When a robot drops its tool, the air lines in the coupling must shut by themselves. This is the moving part of that valve; a pin in the tool pushes it open by about 1.5 mm, and 2 mm must be possible.

All depths are from the coupling face. The fixed seat has a 4.4 mm throat ending at 2.4, a 5.2 mm neck to 3.2, then a 60° cone opening to 7 mm. A 3 x 1.5 O-ring on your part should seal on that cone. Behind, a 4 mm blind guide hole runs from 12.6 to 23. A spring of 5.2 mm outside and 4.2 mm inside diameter stands at 12.6 and is 7.3 mm long with the valve shut, pushing with 5.5 N. Shut, the part should end level with the seat's face, at 0.4. The line carries dry air up to 0.7 MPa, or vacuum. Yearly need: 7,200.

A plain turned shape in brass C360, nickel plated, does the whole job.

The nose is 3.6 mm across, so air can pass it in the 4.4 mm throat, and rounded where the tool's pin meets it. Behind the throat a 5 mm lip meets the seat at 2.4 deep. This metal stop limits how far the O-ring is squeezed on the cone, whatever the air pressure.

The ring sits in a 3.15 mm groove, stretched 5% so that it stays put. A 6.4 mm head behind it shields it from the flow and gives the spring its shoulder at 5.3 deep.

The stem is 3.85 mm, which clears both the spring and the 4 mm guide. It ends at 21, leaving exactly 2 mm to the bottom of the hole, and reaches 8.4 mm into the guide when shut.

The model, in CadQuery:

```python
"""Poppet. Its lip stops behind the throat; its head shields the ring from the flow."""

import math

import cadquery as cq

EDGE = 0.4
SEAT_FACE = -0.4
THROAT_END = -2.4
NOSE_D = 3.6
POPPET_GROOVE_D = 3.15
POPPET_GROOVE = (-2.9, -4.5)
POPPET_LIP_D = 5  # stands above the middle of the ring, and less than its cord from the seat at any lift
POPPET_D = 6.4
POPPET_BACK = -5.3
STEM_D = 3.85
STEM_END = -21

nose, lip, root, head, stem = (d / 2 for d in (NOSE_D, POPPET_LIP_D, POPPET_GROOVE_D, POPPET_D, STEM_D))
front, back = POPPET_GROOVE
diagonal = nose * math.sqrt(0.5)

poppet = (
    cq.Workplane("XZ")
    .moveTo(0, SEAT_FACE)
    .lineTo(0, STEM_END)
    .lineTo(stem - EDGE, STEM_END)
    .lineTo(stem, STEM_END + EDGE)
    .lineTo(stem, POPPET_BACK)
    .lineTo(head, POPPET_BACK)
    .lineTo(head, back)
    .lineTo(root, back)
    .lineTo(root, front)
    .lineTo(lip, front)
    .lineTo(lip, THROAT_END)
    .lineTo(nose, THROAT_END)
    .lineTo(nose, SEAT_FACE - nose)
    .threePointArc((diagonal, SEAT_FACE - nose + diagonal), (0, SEAT_FACE))
    .close()
    .revolve(360, (0, 0, 0), (0, 1, 0))
)

result = poppet
```
